Dirt enters a pool robot's basket through its floor, and the user opens that floor to empty it. Datum: inlet centre at the basket frame's lower edge; y rearward, z up, mm.
- Frame's foot: 208 wide, y -49 to 30, with walls 3 thick.
- Hinge: two 3 mm pins at y 34.2, z 1.5, held in frame knuckles that begin at x ±92.5; the pins reach in to x ±84.5.
- Frame's catch: a barb 7.8 wide with a flat top at z 27, reaching forward to y -41.7. It stands in a channel 32 wide, with its back at y -38 and open to the front. The channel's wall stands into the basket, 40 wide and back to y -34.4.
- Chassis inlet: a spout, 155 x 35 outside, up to z 17. Its soft lip, 166.8 x 46.8 at z 4, should be bent in by about 1 all round.
- Room below the frame: 3.
- A silicone flap with three 4 mm plugs at x -55, 0 and 55, y 17.5, closes the inlet.
- Load: 30 N of wet leaves. One finger opens it. 20,000 a year.

The latch must bend thousands of times, which suits PP, so the door and latch are one moulding. The plate is 3 mm thick and fills the room below the frame. A lip 3 mm high laps the joint inside.

A chimney rises round the spout. Its mouth of 165 x 45 mm bends the soft lip in by 0.9 mm a side, and a chamfer leads the lip in. The top, 31 mm above the frame's edge, carries the flap and has three holes for its plugs.

The latch is a tongue 22 mm wide and 2.6 mm thick at its root, thinning to 2 mm where it begins to flare. A window of 9 x 7 mm drops over the barb, whose flat top then carries the load. To let go, the tongue bends 2 mm at 27 mm from its root: 1.5 x 2.6 x 2 / 27² = 1.1% of strain. Sharp corners at the root, in practice of 0.1 mm, would raise the strain there about 2.7 times, to 3%, and a crack could start. So both faces run into the plate with a radius of 1 mm, which holds the peak to about 1.3 times, or 1.4%, and clears the channel's back by 0.5 mm. The tip flares out to stand 10 mm clear of the channel's back, so a finger fits behind it.

Two knuckles, 7 mm across with 3.3 mm holes, turn freely on the pins.

The model, in CadQuery:

```python
"""Basket door. The brief's datum lies at x 0, y -69, z 23 here; the axes point the same way."""

import math
import cadquery as cq

SIDES = (-1, 1)
DRAFT = 1
DEEP_DRAFT = 0.55
AXLE_Z = 90
DECK_R = 76
DECK_Z = AXLE_Z + DECK_R
BASKET_X, BASKET_FRONT, BASKET_REAR, BASKET_Z, BASKET_WALL, BASKET_CORNER = 114, -122, -1, 23, 3, 5
SIDE_TAPER, FRONT_TAPER, REAR_TAPER = 4, 1.5, 15
HINGE_Y = -34.8
HINGE_Z = 24.5
KNUCKLE_X = 92.5
KNUCKLE_W = 8
KNUCKLE_D = 7
INLET_Y = -69
INLET_W = 150
INLET_L = 30
CHIMNEY_Z = 54
LATCH_Y, LATCH_Z, LATCH_W, LATCH_T, LATCH_WINDOW, LATCH_PLAY = -108.5, 50, 22, 2.6, (9, 7), 0.4
LATCH_ROOT_R = 1  # keeps the strain low where the latch bends most
CHANNEL_Y, CHANNEL_W, CHANNEL_Z, FLARE_Z, FINGER = -107, 32, 88, (56, 66), 10  # the latch lies in a channel, and its tip flares out by a finger's room
FLAP_PLUGS_X = (-55, 0, 55)


def pad(at, w, l, h, r, draft=DRAFT):
    """Oblong, w by l at its root with corners r, and drawn in by the draft."""
    plan = cq.Sketch().rect(w, l).vertices().fillet(r)
    return cq.Workplane("XY", origin=at).placeSketch(plan).extrude(h, taper=draft)


DOOR_Z = BASKET_Z - BASKET_WALL
CHIMNEY = (INLET_W + 15, INLET_L + 15)
SHELF_Y = INLET_Y + CHIMNEY[1] / 2 - 5
WINDOW_MIDDLE = LATCH_Z + LATCH_PLAY - LATCH_WINDOW[1] / 2


def basket_walls(z, inset=0):
    """At a height: the x of the right wall, and the y of the front and the rear one."""
    def less(taper):
        angle = math.radians(taper)
        return inset / math.cos(angle) + (DECK_Z - z) * math.tan(angle)

    return BASKET_X - less(SIDE_TAPER), BASKET_FRONT + less(FRONT_TAPER), BASKET_REAR - less(REAR_TAPER)


def basket_size(z, inset=0):
    """At a height: the y of the middle, the width and the length."""
    x, front, rear = basket_walls(z, inset)
    return (front + rear) / 2, 2 * x, rear - front


def channel_back(grow):
    """The wall behind the latch's channel, as it stands into the basket."""
    return pad((0, CHANNEL_Y - 13, BASKET_Z - 1), CHANNEL_W + 8 + 2 * grow, 33.2 + 2 * grow, CHANNEL_Z + 4.4 - BASKET_Z + grow, 4 + grow, DEEP_DRAFT)


def make_latch():
    knee, tip = FLARE_Z
    inner = [(LATCH_Y, BASKET_Z), (LATCH_Y - 0.3, knee), (CHANNEL_Y - FINGER, tip)]
    outer = [(LATCH_Y - LATCH_T, BASKET_Z), (LATCH_Y - LATCH_T + 0.3, knee - 0.8), (CHANNEL_Y - FINGER - 1.6, tip - 1.3)]
    ahead, behind = LATCH_Y - LATCH_T - 2 * LATCH_ROOT_R, LATCH_Y + 2 * LATCH_ROOT_R
    foot = [(ahead, BASKET_Z), (ahead, BASKET_Z - 1), (behind, BASKET_Z - 1), (behind, BASKET_Z)]
    # its foot lies within the plate, and both faces are rounded into it
    roots = cq.selectors.BoxSelector(
        (-1, LATCH_Y - LATCH_T - 0.5, BASKET_Z - 0.1), (1, LATCH_Y + 0.5, BASKET_Z + 0.1)
    )
    return (
        cq.Workplane("YZ")
        .polyline(inner + outer[::-1] + foot)
        .close()
        .extrude(LATCH_W / 2, both=True)
        .edges("|X")
        .edges(roots)
        .fillet(LATCH_ROOT_R)
    )


def make_basket_door():
    middle, *size = basket_size(BASKET_Z)
    lip_y, *lip = basket_size(BASKET_Z, BASKET_WALL + 0.25)
    wide, long = CHIMNEY
    door = pad((0, middle, DOOR_Z), *size, BASKET_WALL, BASKET_CORNER)

    # a lip laps the joint
    lip_inside = pad((0, lip_y, BASKET_Z), *[span - 3.6 for span in lip], 3, 0.6, -DRAFT).cut(channel_back(2.1))
    door = door.union(pad((0, lip_y, BASKET_Z), *lip, 3, 2, 3).cut(channel_back(0.3)).cut(lip_inside))

    door = (
        door.union(pad((0, INLET_Y, BASKET_Z), wide + 4.6, long + 4.6, CHIMNEY_Z - BASKET_Z, 12.2, DEEP_DRAFT))
        .cut(pad((0, INLET_Y, DOOR_Z), wide, long, CHIMNEY_Z - 2.2 - DOOR_Z, 9.9, DEEP_DRAFT))
        .cut(pad((0, INLET_Y, DOOR_Z), wide + 2, long + 2, 1.2, 10.9, 45))
        .cut(pad((0, INLET_Y - 5.5, CHIMNEY_Z), wide - 4, long - 16, -2.2, 8, 0))
    )
    plugs = (
        cq.Workplane("XY", origin=(0, 0, CHIMNEY_Z))
        .pushPoints([(x, SHELF_Y) for x in FLAP_PLUGS_X])
        .circle(4 / 2)
        .extrude(-2.2)
    )
    door = door.cut(plugs)

    window = cq.Workplane("XZ", origin=(0, LATCH_Y + 1, WINDOW_MIDDLE)).rect(*LATCH_WINDOW).extrude(4)
    door = door.union(make_latch()).cut(window)

    inner = KNUCKLE_X - 0.4 - KNUCKLE_W
    rear, front = basket_walls(BASKET_Z)[2], HINGE_Y - KNUCKLE_D / 2
    neck = [(rear - 1, DOOR_Z), (rear, DOOR_Z), (HINGE_Y, HINGE_Z - KNUCKLE_D / 2 + 0.1), (HINGE_Y, HINGE_Z), (front, HINGE_Z), (front, BASKET_Z), (rear - 1, BASKET_Z)]
    for s in SIDES:
        x = s * (inner + KNUCKLE_W / 2)
        hinge = cq.Workplane("YZ", origin=(x, HINGE_Y, HINGE_Z))
        door = (
            door.union(hinge.circle(KNUCKLE_D / 2).extrude(KNUCKLE_W / 2, both=True))
            .union(cq.Workplane("YZ", origin=(x, 0, 0)).polyline(neck).close().extrude(KNUCKLE_W / 2, both=True))
            .cut(hinge.circle(3.3 / 2).extrude(KNUCKLE_W / 2, both=True))
        )
    return door


result = make_basket_door()
```
